Design the post on which a small check valve's rubber disc slides, inside a petrol pump. Heights are from the back of the valve's seat.
- The seat is brass, 1 mm thick, with a 3.1 mm hole. The post must stay fixed in it, standing out at most 1.2 mm behind.
- The disc is 1 mm thick, with a 4.3 mm hole. It lies on the seat and must stop after 1 mm of lift.
- A light spring, 7.2 mm outside and 6.6 mm inside, pushes the disc shut. Its far end needs a stop at 5.7 mm.
- A moving plate comes to 7.3 mm.
- Forces are small: under 10 N on the disc. Petrol at up to 110 °C.
- Two a pump, 40,000 a year.

Four jobs lie along one axis, so the stem is a row of steps, each wider than the last, and can be cold headed in one piece. Brass C260 resists petrol and is soft enough to rivet.

A 3 mm tail goes through the seat and is riveted behind it, with a head 4.6 mm across and 1 mm high. The next step, 4 mm across, rests on the seat and guides the disc with 0.15 mm of room all round. At 3 mm it widens to 6 mm, which stops the disc after exactly 1 mm of lift. The shoulder bears on 0.85 mm of rubber round the hole.

That 6 mm part also keeps the spring centred, 0.3 mm clear inside it. A 9 mm head at 5.7 mm holds the spring's far end. The head is 1 mm thick, so the stem ends at 6.7 mm, 0.6 mm short of the moving plate.

The model, in FreeCAD:

```python
"""Valve stem."""

import math

import FreeCAD as App
import Part
from FreeCAD import Vector

SEAT_T = 1
DISC_T = 1
LIFT = 1
STEM_TAIL_D, STEM_RIVET, STEM_D, STEM_STOP_D, STEM_HEAD_D, STEM_HEAD_T, STEM_HEAD_Z = 3, (4.6, 1), 4, 6, 9, 1, 5.7


def outline(corners):
    """A polygon, rounded where a corner has a radius."""
    points = [Vector(c[0], 0, c[1]) for c in corners]
    edges = []
    start = points[0]
    for i in range(1, len(points)):
        point = points[i]
        if len(corners[i]) == 3:
            radius = corners[i][2]
            back = (points[i - 1] - point).normalize()
            ahead = (points[(i + 1) % len(points)] - point).normalize()
            half = back.getAngle(ahead) / 2
            setback = radius / math.tan(half)
            middle = point + (back + ahead).normalize() * (radius / math.sin(half) - radius)
            arc_start, arc_end = point + back * setback, point + ahead * setback
            edges.append(Part.LineSegment(start, arc_start).toShape())
            edges.append(Part.Arc(arc_start, middle, arc_end).toShape())
            start = arc_end
        else:
            edges.append(Part.LineSegment(start, point).toShape())
            start = point
    edges.append(Part.LineSegment(start, points[0]).toShape())
    return Part.Face(Part.Wire(edges))


def rivet_head(head, z, way):
    """Corners of a head that is set on the face at z, from its rim to the axis."""
    return [(head[0] / 2, z), (head[0] / 2, z + way * head[1], 0.6 * head[1]), (0, z + way * head[1])]


def stem_section(tail):
    stop, top = SEAT_T + DISC_T + LIFT, STEM_HEAD_Z + STEM_HEAD_T
    return [*tail[::-1], (STEM_TAIL_D / 2, SEAT_T), (STEM_D / 2, SEAT_T), (STEM_D / 2, stop, 0.1), (STEM_STOP_D / 2, stop, 0.2),
            (STEM_STOP_D / 2, STEM_HEAD_Z, 0.2), (STEM_HEAD_D / 2, STEM_HEAD_Z, 0.3), (STEM_HEAD_D / 2, top, 0.5), (0, top)]


corners = stem_section([(STEM_TAIL_D / 2, 0), *rivet_head(STEM_RIVET, 0, -1)])
arc = 360

result = outline(corners).revolve(Vector(0, 0, 0), Vector(0, 0, 1), arc)
Part.show(result)
```
